Design the hollow body of a robot's camera head, 30 a year, for wet snow and for lifting the 1.5 kg robot by frames that clasp the body's edges between cheeks 50.4 mm apart. From the tilt axis, x forward, y left, z up: a front plate 46 mm wide sits at x 50, z 51 to 99 (holes y ±18, z 57 and 93), with a 25 mm lamp barrel on its front and an 18 mm heat sink reaching 35 mm inward, both at z 91, and a camera lead at z 65; a 40 mm fan (holes 32 mm apart) stands behind x −128, centred on z 97; the floor is at z 17, over screw heads at x −14.4 and 34.4, y 6 and 15, and a lead at x −21.5, y 13. Removable panels cover both sides from x −116 to 41, z 28.5 to 125; three circuit boards and a recorder's bracket mount on the left wall, the neck cable enters the lower rear slope at x −53, y 13, and the leads of two chin lamps enter the lower front slope at x 47, y ±20.

Everything in the head hangs on this body, yet it must stay light and open for service. It is a PETG print with 1.2 mm walls, 50 mm wide, so it has 0.2 mm a side between the frames' cheeks.

More than half of the right side is opening, which gives access to the whole inside. The left wall stays closed aft of x −44, but for windows behind the boards, and carries them on short posts. A tongue further forward takes the recorder's bracket.

Thin walls can't hold screws, so round bosses stand inside: 7 mm deep for the frames, 5.5 mm for the panels. The front face is set back 11 mm between brow and chin, which shelters the plate. The fan's opening has a notch for its lead, with a tie eye beside it.

It prints on its left side. Only the upper flange needs much support, and that breaks out through the openings.

The model, in CadQuery:

```python
"""Head shell."""

import math
import cadquery as cq

LEAD = 0.4  # lead-in chamfer
SMALL = dict(d=2.2, pilot=1.9, clear=2.5)  # thread-forming screw 2.2
LARGE = dict(d=2.9, pilot=2.5, head=6.2)  # thread-forming screw 2.9
TIE_W = 2.5
EYE_GAP = 1.5
TRANSMITTER = (28, 27, 7, 22)
HEAD_MODULE = (30, 18, 6, 25)
NECK_WAY = (8.4, 7.2, 2.4)  # width, height, corner: the neck cable's two plugs pass one after the other
GLAND_TIE = 4.5
CRADLE_SCREWS = [(x, y) for x in (-14.4, 34.4) for y in (6, 15)]
SHELL_Y, SHELL_WALL, PANEL_BOSS, FRAME_BOSS = 25, 1.2, 5.5, 7
SHELL_TOP, SHELL_BOTTOM, SHELL_STEP, SHELL_BACK, SHELL_NOSE, FACE_X = 135.5, 17, 57.5, -128, 61, 50
SHELL_BROW = [(41.5, SHELL_TOP), (SHELL_NOSE, 116)]
SHELL_CHIN = [(SHELL_NOSE, 37), (41, SHELL_BOTTOM), (-22.5, SHELL_BOTTOM), (-63, SHELL_STEP)]
SHELL_REAR = [(-109.5, SHELL_STEP), (SHELL_BACK, 76), (SHELL_BACK, 118), (-110.5, SHELL_TOP)]
SHELL = [*SHELL_BROW, (SHELL_NOSE, 110), (FACE_X, 99), (FACE_X, 51), (SHELL_NOSE, 40), *SHELL_CHIN, *SHELL_REAR]
PANEL = [(-116, 117), (-108, 125), (25, 125), (41, 109), (41, 45), (24.5, 28.5), (-19.5, 28.5), (-57, 68.5), (-108.5, 68.5), (-116, 76)]
PANEL_LAP = 3
PANEL_SCREWS = [(-93, 116.5, 90), (-43.5, 116.5, 90), (6, 116.5, 90), (30.5, 81.5, 0), (26, 43.5, -45), (-21.5, 43.5, 225), (-43.5, 65.5, 225), (-93, 77, -90)]  # x, z, way to the rim
RECORDER_AT = (3, 46.5)
BUTTON_PITCH = 12
CARRIER_W = 26
CARRIER_SCREW_Z = 37.5
CHIN_Z = 13.6
CHIN_SCREWS, BROW_SCREWS = [(-27.5, 27.7), (-5, 22.5), (23, 22.5), (54.5, 36)], [(32, 131.5), (46.5, 125), (57, 115)]
REAR_SCREWS, GUIDE_SCREW = [(-109.5, 131.5), (-124, 116.5), (-124, 77.5), (-109, 63)], (-56, 56.5)
GLAND_AT = (-53, 47.5)
GLAND_Y = 13
GLAND_ANGLE = 205  # the neck cable's hole leans aft from square to the slope, so that the cable leaves it in a wide bow
CHIN_LAMP_Y = 28.5
CHIN_LAMP = 17
CHIN_LAMP_Z = CHIN_Z + CHIN_LAMP / 2
CHIN_WAY, CHIN_WAY_D = [(68, CHIN_LAMP_Y, CHIN_LAMP_Z), (38, 17, 23)], 2.6
FACE_SCREWS = [(y, z) for y in (-18, 18) for z in (57, 93)]
SPOT_Z = 91
BARREL_D = 25
SINK_TAIL = 18
CAMERA_Z = 65
FAN, FAN_Z = dict(pitch=32, bore=37), 97  # 40 mm fan
FAN_WAY = (3.2, 23)
FAN_TIE_X = -119
FAN_BAR = (1.6, 3.2)
TRANSMITTER_AT, HEAD_CONVERTER_AT, LAMP_DRIVER_AT, HEAD_WALL_X = (-96, 97), (-63, 106), (-63, 86), -44
TILT_WAY, TILT_SLOT = (-21.5, 13), (6, 10.5)  # the tilt servo's lead and plug go up into the head here
X, Y, Z = cq.Vector(1, 0, 0), cq.Vector(0, 1, 0), cq.Vector(0, 0, 1)
SIDES = (-1, 1)


def way(angle):
    """The direction in the x-z plane at this angle above +x."""
    return cq.Vector(math.cos(math.radians(angle)), 0, math.sin(math.radians(angle)))


def block(x, y, z):
    """A box between two values on each axis."""
    size = [abs(b - a) for a, b in (x, y, z)]
    return cq.Workplane("XY").box(*size).translate((sum(x) / 2, sum(y) / 2, sum(z) / 2))


def about(middle, size):
    return middle - size / 2, middle + size / 2


def bore(places, along, d, depth, lead=LEAD):
    """Cutters for holes with a lead-in at their mouths."""
    profile = [(0, 0), (d / 2 + lead, 0), (d / 2, lead), (d / 2, depth), (0, depth)]
    cutter = cq.Workplane("XZ").polyline(profile).close().revolve(360, (0, 0, 0), (0, 1, 0)).val()
    return cq.Workplane("XY").newObject(
        [cutter.moved(cq.Plane(origin=cq.Vector(*at), normal=along).location) for at in places]
    )


def pilot(places, along, screw, depth):
    return bore(places, along, screw["pilot"], depth, (screw["d"] - screw["pilot"]) / 2)


SHELL_INNER = SHELL_Y - SHELL_WALL
FRAME_SCREWS = [*CHIN_SCREWS, *BROW_SCREWS, *REAR_SCREWS, GUIDE_SCREW]
FAN_HOLES = [(i * FAN["pitch"] / 2, FAN_Z + k * FAN["pitch"] / 2) for i in SIDES for k in SIDES]
CARRIER_SCREWS = [(RECORDER_AT[0] + k * BUTTON_PITCH / 2, CARRIER_SCREW_Z) for k in SIDES]
HEAD_MODULES = [(TRANSMITTER_AT, TRANSMITTER), (HEAD_CONVERTER_AT, HEAD_MODULE), (LAMP_DRIVER_AT, HEAD_MODULE)]
HEAD_POSTS = [(x + k * size[3] / 2, z) for (x, z), size in HEAD_MODULES for k in SIDES]
HEAD_MODULE_Y = SHELL_Y - 6.5
GLAND = cq.Vector(GLAND_AT[0], GLAND_Y, GLAND_AT[1])
GLAND_WAY = way(GLAND_ANGLE)


def fan_way():
    """The fan's air bore. A notch runs from it to beside the fan's frame; the lead goes through the bore and is laid into the notch."""
    width, end = FAN_WAY
    return (
        cq.Workplane("YZ", origin=(SHELL_BACK, 0, FAN_Z))
        .circle(FAN["bore"] / 2)
        .extrude(SHELL_WALL)
        .moveTo(end / 2, 0)
        .slot2D(end, width)
        .extrude(SHELL_WALL)
    )


shell = (
    cq.Workplane("XZ")
    .polyline(SHELL)
    .close()
    .extrude(SHELL_Y, both=True)
    .faces("<Y or >Y")
    .edges()
    .chamfer(0.6)
)
shell = shell.cut(
    cq.Workplane("XZ").polyline(SHELL).close().offset2D(-SHELL_WALL, "intersection").extrude(SHELL_INNER, both=True)
)

right_opening = (
    cq.Workplane("XZ", origin=(0, -SHELL_INNER, 0))
    .polyline(PANEL)
    .close()
    .offset2D(-PANEL_LAP, "intersection")
    .extrude(SHELL_WALL)
)
for x, z, angle in PANEL_SCREWS:
    middle = way(angle) * 6
    right_opening = right_opening.cut(
        cq.Workplane("XZ", origin=(x, -SHELL_INNER, z))
        .moveTo(middle.x, middle.z)
        .slot2D(18, 6, angle)
        .extrude(SHELL_WALL)
    )
left_wall = (SHELL_INNER, SHELL_Y)
left_opening = (
    right_opening.translate((0, SHELL_INNER + SHELL_Y, 0))
    .cut(block((SHELL_BACK, HEAD_WALL_X), left_wall, (SHELL_BOTTOM, SHELL_TOP)))
    # a tongue for the recorder's carrier
    .cut(block(about(RECORDER_AT[0], CARRIER_W), left_wall, (CARRIER_SCREW_Z - 26, CARRIER_SCREW_Z + 4)))
)
shell = shell.cut(right_opening).cut(left_opening)
for (x, z), size in HEAD_MODULES:  # windows behind the modules
    shell = shell.cut(block(about(x, size[3] - 8), left_wall, about(z, size[1] - 2)).edges("|Y").fillet(2))

for places, radius, depth in ((FRAME_SCREWS, 3.3, FRAME_BOSS), (PANEL_SCREWS, 2.8, PANEL_BOSS)):
    points = [(x, z) for x, z, *_ in places]
    for k in SIDES:
        shell = shell.union(
            cq.Workplane("XZ", origin=(0, k * SHELL_INNER, 0))
            .pushPoints(points)
            .circle(radius)
            .extrude(k * (depth - SHELL_WALL))
        )
        shell = shell.cut(pilot([(x, k * SHELL_Y, z) for x, z in points], Y * -k, SMALL, depth))

# behind the face plate
shell = shell.union(
    cq.Workplane("XZ")
    .polyline([(FACE_X - SHELL_WALL, 97), (FACE_X, 97), (FACE_X, 99), (SHELL_NOSE - 2, 108), (FACE_X - SHELL_WALL, 108)])
    .close()
    .extrude(SHELL_INNER, both=True)
)
shell = shell.cut(cq.Workplane("YZ", origin=(FACE_X, 0, SPOT_Z)).circle((BARREL_D + 0.6) / 2).extrude(12))
shell = shell.cut(bore([(FACE_X, 0, SPOT_Z)], X * -1, SINK_TAIL + 1, SHELL_WALL + 1))
shell = shell.cut(bore([(FACE_X, 0, CAMERA_Z)], X * -1, 7, SHELL_WALL))
for y, z in FACE_SCREWS:
    shell = shell.union(
        block((FACE_X - 5, FACE_X - 1), (y - math.copysign(2.8, y), math.copysign(SHELL_INNER, y)), about(z, 5.6))
    )
shell = shell.cut(pilot([(FACE_X, y, z) for y, z in FACE_SCREWS], X * -1, SMALL, 5))

shell = shell.cut(fan_way())
# an eye for the fan lead's tie
shell = shell.union(
    block(about(FAN_TIE_X, TIE_W + 4), (SHELL_INNER, SHELL_INNER - EYE_GAP - FAN_BAR[0]), about(FAN_Z, FAN_BAR[1]))
)
shell = shell.cut(
    block(about(FAN_TIE_X, TIE_W + 0.7), (SHELL_INNER, SHELL_INNER - EYE_GAP), about(FAN_Z, FAN_BAR[1]))
)
shell = shell.union(
    cq.Workplane("YZ", origin=(SHELL_BACK + 1, 0, 0)).pushPoints(FAN_HOLES).circle(6.5 / 2).extrude(5.5)
)
shell = shell.cut(pilot([(SHELL_BACK, y, z) for y, z in FAN_HOLES], X, LARGE, 6.5))

shell = shell.union(
    cq.Workplane("XZ", origin=(0, SHELL_INNER, 0))
    .pushPoints(HEAD_POSTS)
    .circle(5.5 / 2)
    .extrude(SHELL_INNER - HEAD_MODULE_Y)
)
shell = shell.cut(pilot([(x, HEAD_MODULE_Y, z) for x, z in HEAD_POSTS], Y, SMALL, 5.6))

shell = shell.cut(
    cq.Workplane("XY", origin=(0, 0, SHELL_BOTTOM))
    .pushPoints(CRADLE_SCREWS)
    .circle((LARGE["head"] + 0.3) / 2)
    .extrude(3)
)
shell = shell.cut(
    cq.Workplane("XZ", origin=(0, SHELL_Y, 0))
    .pushPoints(CARRIER_SCREWS)
    .circle(SMALL["clear"] / 2)
    .extrude(SHELL_WALL)
)

# the neck cable's way; its width lies along y
width, height, corner = NECK_WAY
shell = shell.cut(
    cq.Workplane(cq.Plane(origin=GLAND, xDir=Y, normal=GLAND_WAY))
    .placeSketch(cq.Sketch().rect(width, height).vertices().fillet(corner))
    .extrude(GLAND_TIE, both=True)
)
shell = shell.cut(
    block(about(TILT_WAY[0], TILT_SLOT[0]), about(TILT_WAY[1], TILT_SLOT[1]), (SHELL_BOTTOM, SHELL_BOTTOM + 5))
    .edges("|Z")
    .fillet(1.5)
)
for k in SIDES:
    start, end = (cq.Vector(x, k * y, z) for x, y, z in CHIN_WAY)
    shell = shell.cut(
        cq.Workplane(cq.Plane(origin=start, normal=end - start)).circle(CHIN_WAY_D / 2).extrude((end - start).Length)
    )

result = shell
```
